This conductor leads a surge from a clamped wire to a plug socket. Heights are from the clamp screw's axis, widths from the same axis.

- Surge: 40 kA, 8/20 µs.
- A moving clamp frame, 9.4 mm wide inside, surrounds it from −4.5 to +4.5 and presses a wire of 4 to 25 mm² on its back with 3500 N. The wire must not pull out.
- Before the wire is tight, a screwdriver pushes on its front at height 0 with 150 N.
- The housing can hold it in side grooves 1.7 mm wide, from −10.9 to −5.9 and out to ±7, and in a pocket in the top wall from +5.6 to +6.7, ±4.7 wide.
- The wire mouth opens above it; keep live metal low there.
- The socket's 5 mm wide tab is welded to the front, located by a pin through a Ø1.6 hole in each at −7.7.
- Make 300,000 a year.

Brass C260, 1.5 mm thick and tinned, conducts well and is stiff enough to bridge its two supports. It is blanked and embossed in a progressive die.

Within the clamp it is 9 wide, which leaves 0.2 a side. That section of 13.5 mm² warms by only 2 to 3 K in a 40 kA impulse.

Below the clamp it widens to ears 13.6 across, which sit in the side grooves. At the top, two horns enter the wall's pocket. Between them the edge is cut 1 lower, so the metal nearest the wire mouth lies deeper. Between ears and horns the free span is 11.6, and 150 N on the screwdriver bends it with about 130 MPa.

Two ribs stand 0.5 proud of the back, 2.7 above and below the screw's axis. They lie across the wire and bite into it. A 1.6 hole takes the welding jig's pin.

The model, in FreeCAD:

```python
"""Terminal strap. Fills the clamp frame's width; two embossed ribs on its back bite the wire.

The clamp screw's axis is at x = 0, z = 80. z runs up, and the strap's back faces -y.
"""

import FreeCAD as App
import Part
from FreeCAD import Vector
import math

PITCH = 18
HALF = PITCH / 2
HEIGHT = 90
MIDDLE = HEIGHT / 2
WALL = 1.5
RIB = 1.2
PLAY = 0.2
FIT = 0.1
INSIDE = HALF - WALL
SOCKET_Z = 27.3  # above the housing's middle
CLIP_W = 6
JIG_HOLE = 1.6
EAR_HALF = 6.8
TERMINAL_Z = 80
STRAP_T, STRAP_Y = 1.5, 15.5
STRAP_FRONT = STRAP_Y + STRAP_T
BITE_L, BITE_W, BITE_H, BITE_PITCH = 5, 1.9, 0.5, 5.4
CAGE_T = 2.5
CAGE_L = 9
CAGE_HALF = INSIDE - 0.3
CAGE_TOP = TERMINAL_Z + CAGE_L / 2
SHUTTER_T = 0.9
CAGE_Z = (CAGE_TOP - CAGE_L - PLAY, CAGE_TOP + SHUTTER_T + PLAY)
STRAP_HALF, HORN_X, STRAP_TOP = CAGE_HALF - CAGE_T - PLAY, 2.3, CAGE_Z[1] + 1


def outline(corners, y):
    """A polygon in x and z with square corners; the third number at a corner is its radius."""
    points = [Vector(u, y, v) for u, v, r in corners]
    edges = []
    arcs = []
    for i, (u, v, r) in enumerate(corners):
        p = points[i]
        before = (points[i - 1] - p).normalize() * r
        after = (points[(i + 1) % len(points)] - p).normalize() * r
        middle = p + (before + after) * (1 - math.sqrt(0.5))
        arcs.append((p + before, middle, p + after))
    for i, (start, middle, end) in enumerate(arcs):
        edges.append(Part.LineSegment(arcs[i - 1][2], start).toShape())
        edges.append(Part.Arc(start, middle, end).toShape())
    return Part.Face(Part.Wire(edges))


def mirrored(half):
    """The corners of an outline that is symmetric about u = 0."""
    return half + [(-u, *rest) for u, *rest in reversed(half)]


def rectangle(x, y, z, length, width):
    """A rectangle in x and z, centred on the point."""
    u, v = length / 2, width / 2
    return Part.makePolygon([
        Vector(x - u, y, z - v), Vector(x + u, y, z - v), Vector(x + u, y, z + v), Vector(x - u, y, z + v),
        Vector(x - u, y, z - v)])


EAR_Z = (MIDDLE + SOCKET_Z - CLIP_W / 2, CAGE_Z[0] - RIB - FIT)
STRAP_OUTLINE = mirrored([
    (EAR_HALF, EAR_Z[0], 0.8), (EAR_HALF, EAR_Z[1], 0.8), (STRAP_HALF, EAR_Z[1], 0.3), (STRAP_HALF, STRAP_TOP, 0.8),
    (HORN_X, STRAP_TOP, 0.4), (HORN_X, CAGE_Z[1], 0.4)])
BITES = [(0, TERMINAL_Z + s * BITE_PITCH / 2) for s in (-1, 1)]
STRAP_HOLES = [(0, MIDDLE + SOCKET_Z)]


def make_flat_bar(corners, holes):
    """A pin of the welding jig passes through each hole and that of the socket's tab."""
    bar = outline(corners, STRAP_FRONT).extrude(Vector(0, -STRAP_T, 0))
    for x, z in holes:
        bar = bar.cut(Part.makeCylinder(JIG_HOLE / 2, STRAP_T, Vector(x, STRAP_FRONT, z), Vector(0, -1, 0)))
    return bar


def make_bites(y):
    """The ribs, wide at y and narrowing at 45 degrees toward -y."""
    return [
        Part.makeLoft([
            rectangle(x, y, z, BITE_L + 2 * BITE_H, BITE_W + 2 * BITE_H),
            rectangle(x, y - BITE_H, z, BITE_L, BITE_W)], True, True)
        for x, z in BITES]


strap = make_flat_bar(STRAP_OUTLINE, STRAP_HOLES)
strap = strap.multiFuse(make_bites(STRAP_Y)).removeSplitter()
for bite in make_bites(STRAP_FRONT):
    strap = strap.cut(bite)

result = strap
Part.show(result)
```
